- Joins the lower arm and forearm of a hand-posed desk robot; its weight hangs on the shoulder's grip.
- Datum: elbow axis along y; the forearm's axis runs along x at y = 0, z = 20.
- Lower arm: face at y = −23, then a 0.5 mm washer (20 × 14.2 mm). Its 12 mm spigot runs in a bush 14 mm outside, 10 mm long.
- The arm's stop lug: radii 10.6 to 13.2, 30° wide, reaching to y = −19.9, flanks drafted 3.3°. Travel −180° to +74°.
- Behind that bearing: a 16 mm washer stack, 7.1 mm tall, reached with a key from +y, under a push-in dummy motor with an 18 mm square flange.
- Forearm: 6.94 mm shaft entering at x = 27, needing 22 mm of bearing; behind it a stack 12 mm across and 11.1 mm long.
- Imitation motor with a 12.2 mm square lip, seated at x = −11.5, y = 25.5, z = 15.9. A rear cover closes the housing at x = −23, on two 2.4 mm pegs at y = 17, z = 8 and 27.
- Also glued on, each with two 2.4 mm pegs 2.2 mm long: a hose ring on the face at y = −13.4 (pegs at x = 14.5, z = 23.5 and x = 18.5, z = 19.5), and a wire bracket on the face at y = 0 (pegs at x = ±4.5, z = −11.8).
- Worst load: 50 N at 154 mm against the stop.
- 3,000 a year.

Two bearings at right angles must keep their places in a light, hollow shell. That makes it an aluminium die casting, with slides for the nose, the rear room and a motor seat, and both bores reamed afterwards in one jig.

The bush seat is 14 mm across and 10.8 mm deep, which leaves the thrust washer to bear on metal rather than on the bush. From the other side an 18 mm well takes the spring stack and the key. The dummy motor pushes into the same well and hides it.

The forearm's bore is 7 mm by 22 mm long. The room behind it opens to the rear, so that joint can be screwed up before a cover goes on.

The stop is an arc groove of 284°: 254° of travel and 30° of lug. The load is 7.7 N m, or about 640 N at 12 mm radius. It presses the flank with some 100 MPa, against a yield of 160.

CAD program (CadQuery, mm):

```python
"""Elbow housing."""

import math
import cadquery as cq

RANGE_3 = (-180, 74)
ELBOW_OFFSET = 20
DRAFT, CORNER = 1.2, 0.4  # degrees; the least inside radius of a moulding
WELL_DRAFT = 3.3  # of the wells round the pivots, about 9 deep
CAST_WALL = 2.5
LEAD_IN = 0.3  # chamfer of spigots and bores
GLUE_PLAY = 0.15
PEG_D, PEG_LENGTH = 2.4, 2.2
PEG_HOLE = PEG_D + 0.2
WELL_LEAD = 0.4
PIP_D, PIP_H = 1.3, 0.6  # imitation screw heads
FRICTION_T = 0.5
BUSH_D = 14
BUSH_LENGTH = 10
BUSH_SEAT = BUSH_LENGTH + 0.8  # the bush begins where the fillet at the spigot's root ends
PIVOT_4_D, PIVOT_4_LENGTH = 7, 22
ELBOW_MOTOR_CORNER, ELBOW_MOTOR_FLANGE = 2.8, 18
ROLL_MOTOR_CORNER = 2.2
MOTOR_3_SEAT = -3
MOTOR_4_AT = (25.5, 15.9)
MOTOR_LIP = (12.2, 1.1)
HUB_3_FACE = -23
GROOVE_3 = (10.3, 13.6)
GROOVE_3_FLOOR = -13
LUG_3 = 30
STOP_DRAFT_3 = 3.3
ELBOW_FACE, GEARBOX_3_D, NOSE_X = HUB_3_FACE + FRICTION_T, 31.6, 27
CASE_REAR, CASE_FRONT, MOTOR_4_SEAT = -23, -15, -11.5
ELBOW_TUBE = [(0, -18), (15.3, -18), (13, -11.8, 5), (12.6, 21.5, 1), (11, 22.5), (10.6, NOSE_X, 0.6), (0, NOSE_X)]
ELBOW_ROOM = [(0, CASE_REAR), (12.4, CASE_REAR), (12.2, -16, 2), (10.1, -11, 2), (9.2, 21, 2.3), (5.7, 21, 1), (5.2, NOSE_X - PIVOT_4_LENGTH), (0, NOSE_X - PIVOT_4_LENGTH)]
ELBOW_FLOOR = [(-17, 6), (-11.5, 11.4), (22, 12.4), (22, 6)]  # the wall over the pocket of motor 3
ELBOW_WELL = 9
GEAR_CASE = [(-16.2, 3.4, 15.7), (35, 4.4, 4), (35, 25.5, 4), (-16.2, 41.6, 15.7)]
TOP_PAD, TOP_PAD_Z, TOP_PAD_SCREWS = (-15, 13, 9.2), 34, (-9.5, 9.5)
SIDE_PAD, SIDE_PAD_Y = (11, 21.5, 15.5, 27, 1), 13.4
ELBOW_LUGS = [(20, 8, 30), (21.5, 84, 102)]  # radius and angles of the two imitation stop lugs
COVER_PEGS = [(17, 27), (17, 8)]
RING_PEGS = [(14.5, 23.5), (18.5, 19.5)]
ELBOW_BRACKET_PEGS = [(-4.5, -11.8), (4.5, -11.8)]


def outline(corners):
    """A polygon of (u, v) or (u, v, corner radius)."""
    points = [c[:2] for c in corners]
    sketch = cq.Sketch().polygon(points + points[:1])
    for u, v, radius in (c for c in corners if len(c) > 2 and c[2] > 0):
        sketch = sketch.vertices(cq.selectors.NearestToPointSelector((u, v, 0))).fillet(radius).reset()
    return sketch


def inset(corners, by):
    """The corners of a convex, counterclockwise outline that lies so much further in."""
    moved = []
    for before, corner, after in zip(corners[-1:] + corners[:-1], corners, corners[1:] + corners[:1]):
        here = cq.Vector(*corner[:2])
        a = (here - cq.Vector(*before[:2])).normalized()
        b = (cq.Vector(*after[:2]) - here).normalized()
        spot = here + cq.Vector(-a.y - b.y, a.x + b.x) * (by / (1 + a.dot(b)))
        moved.append((spot.x, spot.y, max(corner[2] - by, 0.6)))
    return moved


def panel(u0, u1, v0, v1, radius=0):
    return outline([(u0, v0, radius), (u1, v0, radius), (u1, v1, radius), (u0, v1, radius)])


def octagon(width, corner, at=(0, 0)):
    h, c = width / 2, width / 2 - corner
    points = [(h, -c), (h, c), (c, h), (-c, h), (-h, c), (-h, -c), (-c, -h), (c, -h)]
    return outline([(at[0] + u, at[1] + v) for u, v in points])


def polar(radius, angle):
    """Angles count from the sketch's upward direction toward its right."""
    return radius * math.sin(math.radians(angle)), radius * math.cos(math.radians(angle))


def circle_of(radius, count):
    return [polar(radius, 360 * k / count) for k in range(count)]


def prism(axis, start, end, sketch, taper=DRAFT, edge=0):
    """A sketch extruded along an axis. It narrows toward its end by the taper; edge rounds the end."""
    plane, far, way = {"x": ("YZ", ">X", 1), "y": ("XZ", "<Y", -1), "z": ("XY", ">Z", 1)}[axis]
    body = cq.Workplane(plane).placeSketch(sketch).extrude(abs(end - start), taper=taper)
    if edge:
        body = body.faces(far).edges().fillet(edge)
    if (end - start) * way < 0:
        body = body.mirror(plane)
    return body.translate({"x": (start, 0, 0), "y": (0, start, 0), "z": (0, 0, start)}[axis])


def discs(axis, start, end, d, spots=((0, 0),), taper=DRAFT):
    """Round pegs along the x or y axis that narrow toward their end."""
    length, way = abs(end - start), math.copysign(1, end - start)
    far_radius = d / 2 - length * math.tan(math.radians(taper))
    direction = cq.Vector(way, 0, 0) if axis == "x" else cq.Vector(0, way, 0)
    pegs = []
    for u, v in spots:
        base = cq.Vector(start, u, v) if axis == "x" else cq.Vector(u, start, v)
        pegs.append(cq.Solid.makeCone(d / 2, far_radius, length, base, direction))
    return cq.Workplane(obj=cq.Compound.makeCompound(pegs))


def sector(start, end, inner, outer, first, last, taper):
    """Part of a ring about the y axis, with draft on all its sides."""
    ring = discs("y", start, end, 2 * outer, taper=taper).cut(discs("y", start, end, 2 * inner, taper=-taper))
    # a wide sector is made of two overlapping wedges
    spans = [(first, last)] if last - first < 180 else [(first, first + 170), (last - 170, last)]
    wedges = [
        prism("y", start, end, outline([(0, 0)] + [polar(3 * outer, angle) for angle in (b, (a + b) / 2, a)]), taper)
        for a, b in spans
    ]
    wedge = wedges[0]
    for other in wedges[1:]:
        wedge = wedge.union(other)
    return ring.intersect(wedge)


def turned(axis, profile, z=0):
    """A profile of (radius, place along the axis) turned about the x or y axis, at a height z."""
    normal = (0, -1, 0) if axis == "x" else (1, 0, 0)
    plane = cq.Plane(origin=(0, 0, z), xDir=(0, 0, -1), normal=normal)
    return cq.Workplane(plane).placeSketch(outline(profile)).revolve(360, (0, 0, 0), (0, 1, 0))


def bearing_bore(axis, mouth, end, d, z=0):
    """A reamed bore with its lead-in."""
    way = math.copysign(1, end - mouth)
    return turned(axis, [(0, mouth), (d / 2 + LEAD_IN, mouth), (d / 2, mouth + way * LEAD_IN), (d / 2, end), (0, end)], z)


low, high = RANGE_3
web = ELBOW_FACE + BUSH_SEAT

case = (
    prism("x", CASE_REAR, MOTOR_4_SEAT, outline(GEAR_CASE), 0)
    .intersect(prism("z", 0, 40, outline([(CASE_REAR, -20), (CASE_FRONT - 2.5, -20), (CASE_FRONT, 0), (CASE_FRONT - 0.8, 36), (CASE_REAR, 36)]), 0))
    .union(prism("y", 0, 33.4, panel(CASE_FRONT - 4, MOTOR_4_SEAT + 1, 7.4, 24.2), 1, 0.8))
    .cut(prism("x", MOTOR_4_SEAT, 0, panel(0, 40, 0, 40), 0))
)

room = (
    turned("x", ELBOW_ROOM, ELBOW_OFFSET)
    .cut(prism("y", -13, 13, outline(ELBOW_FLOOR), 0))
    .union(prism("x", CASE_REAR, CASE_FRONT - 4, outline(inset(GEAR_CASE, 2.2)), 2))
    .union(prism("x", CASE_REAR, MOTOR_4_SEAT - CAST_WALL, panel(8, 30.6, 10.8, 21.2, 1.5), 2.5))
    .cut(discs("x", MOTOR_4_SEAT, CASE_REAR, 5.8, COVER_PEGS))
)

part = turned("x", ELBOW_TUBE, ELBOW_OFFSET).union(case)
part = part.union(discs("y", 0, ELBOW_FACE, GEARBOX_3_D, taper=1))
for radius, start, end in ELBOW_LUGS:
    part = part.union(sector(0, ELBOW_FACE + 1, 13, radius, start, end, 1.5))
notches = [s for s in circle_of(GEARBOX_3_D / 2 - 0.2, 28) if s[1] < 12 and not (s[0] > 0 and abs(s[1]) < 5)]
part = part.cut(discs("y", ELBOW_FACE, ELBOW_FACE + 1.8, 1.9, notches, 3))

for side in (-1, 1):
    part = part.union(prism("y", 0, side * TOP_PAD[2], panel(TOP_PAD[0] - 2, TOP_PAD[1], 24, TOP_PAD_Z, 0.8), 1, 0.5))
    part = part.union(prism("y", 0, side * SIDE_PAD_Y, panel(*SIDE_PAD)))
    for x in TOP_PAD_SCREWS:
        part = part.union(prism("y", 0, side * (TOP_PAD[2] + 0.9), panel(x - 1.5, x + 1.5, 26, TOP_PAD_Z + 0.6, 0.8), 1, 0.5))
pips = [(x, z) for x in (SIDE_PAD[0] + 1.6, SIDE_PAD[1] - 1.6) for z in (SIDE_PAD[2] + 1.6, SIDE_PAD[3] - 1.6)]
part = part.union(discs("y", SIDE_PAD_Y - 0.3, SIDE_PAD_Y + PIP_H, PIP_D, pips, 6))

part = part.cut(prism("x", MOTOR_4_SEAT, MOTOR_4_SEAT - MOTOR_LIP[1] - 0.1, octagon(MOTOR_LIP[0] + 2 * GLUE_PLAY, ROLL_MOTOR_CORNER, MOTOR_4_AT)))
part = part.cut(room)
part = part.cut(prism("y", 14, MOTOR_3_SEAT, octagon(ELBOW_MOTOR_FLANGE + 1.5, ELBOW_MOTOR_CORNER * 0.6), 0.8))

well = discs("y", MOTOR_3_SEAT, web, 2 * ELBOW_WELL, taper=WELL_DRAFT).faces("<Y").edges().fillet(CORNER)
well_lead = turned("y", [
    (0, MOTOR_3_SEAT),
    (ELBOW_WELL + WELL_LEAD, MOTOR_3_SEAT),
    (ELBOW_WELL - WELL_LEAD, MOTOR_3_SEAT - 3 * WELL_LEAD),
    (0, MOTOR_3_SEAT - 3 * WELL_LEAD),
])
part = part.cut(well).cut(well_lead)

for start, end in ((180 - high - LUG_3 / 2, 180 - low + LUG_3 / 2), (LUG_3, 180 - high - LUG_3)):
    part = part.cut(sector(ELBOW_FACE, GROOVE_3_FLOOR, *GROOVE_3, start, end, STOP_DRAFT_3))

part = (
    part
    .cut(discs("x", CASE_REAR, CASE_REAR + PEG_LENGTH + 0.4, PEG_HOLE + 0.05, COVER_PEGS))
    .cut(discs("y", -SIDE_PAD_Y, PEG_LENGTH + 0.2 - SIDE_PAD_Y, PEG_HOLE + 0.05, RING_PEGS))
    .cut(discs("y", 0, -PEG_LENGTH - 0.4, PEG_HOLE + 0.05, ELBOW_BRACKET_PEGS))
    .cut(bearing_bore("y", ELBOW_FACE, web, BUSH_D))
    .cut(bearing_bore("x", NOSE_X, NOSE_X - PIVOT_4_LENGTH, PIVOT_4_D, ELBOW_OFFSET))
)

result = part
```
